The three front posts of a battery cabinet have to be tied to its roof by a piece hidden behind their 2 mm front sheets, with no more than 10 mm of depth before the inner walls begin. Measured from the centre line and the floor, the roof's front flange spans 282 mm each way from 1,924 to 1,970 mm; the corner posts take over from 282 to 337 mm, narrow to 311 to 337 mm below 1,924 mm, and have their side sheets at 335 mm; the centre post is a channel 38 mm wide that stops at 1,924 mm, its 2 mm side sheets notched from 1,920 mm up, 8 mm deep from the front, so that the piece can cross them. Covers reach up to 1,919 mm between the posts. While the empty cabinet is rolled, a sideways push of 500 N may fall on one post; 600 pieces are needed a year.

All the faces to be joined lie in one plane, so a flat plate does it: 3 mm galvanised steel, laser cut, no bends. A strip 38 mm high runs behind the roof flange and both corner posts. Three tongues reach down to 1,872 mm behind the posts.

The centre post ends below the roof flange and has nothing else to meet there, so its tongue is 24 mm wide, laps it by 52 mm and is welded. With 500 N acting at the middle of that lap, 23 mm below the tongue's root, the tongue sees 11.5 Nm on 288 mm³, about 40 MPa.

Each corner post gets three 5 mm rivets, one of them 60 mm lower on the tongue, so the post cannot turn about the upper pair. Three more rivets hold the roof flange. The outer tongues are 19 mm wide, which keeps them 3 mm back from the opening and 2 mm off the post's side sheet.

CAD program (FreeCAD, mm):

```python
"""Head plate."""

import FreeCAD as App
import Part
from FreeCAD import Vector

HEIGHT = 1970
HEAD = 1924
FRAME_T, HEAVY_T, THIN_T = 2, 3, 1
BAY = 290
CENTRE_POST = 38
POST_X = 337
COLUMN = CENTRE_POST / 2 + THIN_T + BAY / 2
EDGE = COLUMN + BAY / 2 + THIN_T
RIVET = 5
RIVET_PLAY = 0.2
HEAD_RIVETS = [(-270, 1948), (0, 1939), (270, 1948)]
POST_HEAD_RIVETS = [(296, 1949), (325, 1949), (325, 1889)]


def mirrored(points, side):
    return [(side * x, z) for x, z in points]


# Ties the three front posts to the top, from behind
x = POST_X - 2 * FRAME_T
half = [
    (x, HEIGHT - 6),
    (x, HEAD - 52),
    (EDGE + 3, HEAD - 52),
    (EDGE + 3, HEAD + 2),
    (55, HEAD + 2),
    (55, HEAD - 3),
    (12, HEAD - 3),
    (12, HEAD - 52),
]
outline = [Vector(x, FRAME_T, z) for x, z in half + mirrored(half, -1)[::-1]]
profile = Part.Face(Part.makePolygon(outline + outline[:1]))
plate = profile.extrude(Vector(0, HEAVY_T, 0))
corners = [e for e in plate.Edges if abs(e.tangentAt(e.FirstParameter).y) > 0.99]
plate = plate.makeFillet(1.5, corners)
holes = [
    Part.makeCylinder(
        (RIVET + RIVET_PLAY) / 2, HEAVY_T, Vector(x, FRAME_T, z), Vector(0, 1, 0)
    )
    for x, z in HEAD_RIVETS + POST_HEAD_RIVETS + mirrored(POST_HEAD_RIVETS, -1)
]
result = plate.cut(holes)
Part.show(result)
```
